Warm coolant enters our cabinet through the roof and comes down an upright pipe, which is your part. One per cabinet, 300 a year.

Measure z upwards from the end of the branch below it, a 139.7 × 3.2 pipe in stainless 316. The face of the site's connection is at z = 817. It belongs to a DN125 flange bored 141.7, which needs the pipe to end 3 below its face for the inner weld.

The flow is 1,250 l/min of 25% propylene glycol at up to 55 °C and 10 bar. A flow meter sits in a welded socket with a 24.8 spigot. It wants at least 400 of straight pipe below it, and must stay under the roof frame's rail at z = 670. The site's pipes come straight to the flange and have hangers of their own.

Both neighbours take 139.7 pipe, and a butt weld wants equal walls, so the riser is 139.7 × 3.2 in 316. At 10 bar its plain wall sees 1 × 133.3 / 6.4 = 21 MPa. At 1,250 l/min the coolant moves at 1.49 m/s.

It is cut to 814, from the branch's end to 3 below the flange's face.

The real choice is where the meter goes. I put its hole at z = 514, which leaves more than the 400 of straight pipe below and 156 up to the rail, enough for the socket and a hand. The coolant reaches the meter from above, where the riser has only 303 up to the flange's face. Such meters usually want ten bores of straight pipe before them, 1,333, so the site's pipe must run straight for at least 1,030 above the flange. The hole is 25, so the socket's spigot centres itself before welding.

The pipe is sawn square and the hole cut in a jig. It is then TIG welded with purge gas inside, so that the root doesn't oxidise, and passivated.

The part in CadQuery (millimetres):

```python
"""Return riser."""

import cadquery as cq

HEIGHT = 2050
BASE = 120
RAIL_T = 4
BEARER_HIGH = 60
BAR = (80, 15)
BEARER_TOP = BASE + RAIL_T + BEARER_HIGH
BED = BEARER_TOP + BAR[1]
DN125 = (139.7, 3.2)
SETBACK = 3
BOSS_HOLE = 25
BRANCH = 255  # from the axis of the header below to the branch's upper end, before SETBACK is taken off
RISER_BOSS = 300
SHAFT_HIGH = 200
SHIM = 5
PUMP_RAIL = (40, 25)
PORT_PITCH = (180, 567)
PORT_Z = HEIGHT + 15
LOW_Z = BED + PUMP_RAIL[1] + SHIM + SHAFT_HIGH
HIGH_Z = LOW_Z + PORT_PITCH[1]

riser_length = PORT_Z - SETBACK - (HIGH_Z + BRANCH - SETBACK)

pipe = (
    cq.Workplane("XY")
    .circle(DN125[0] / 2)
    .circle(DN125[0] / 2 - DN125[1])
    .extrude(riser_length)
)

# The boss hole goes through the +X wall only
boss_hole = (
    cq.Workplane("YZ", origin=(0, 0, riser_length - RISER_BOSS))
    .circle(BOSS_HOLE / 2)
    .extrude(DN125[0])
)

result = pipe.cut(boss_hole)
```
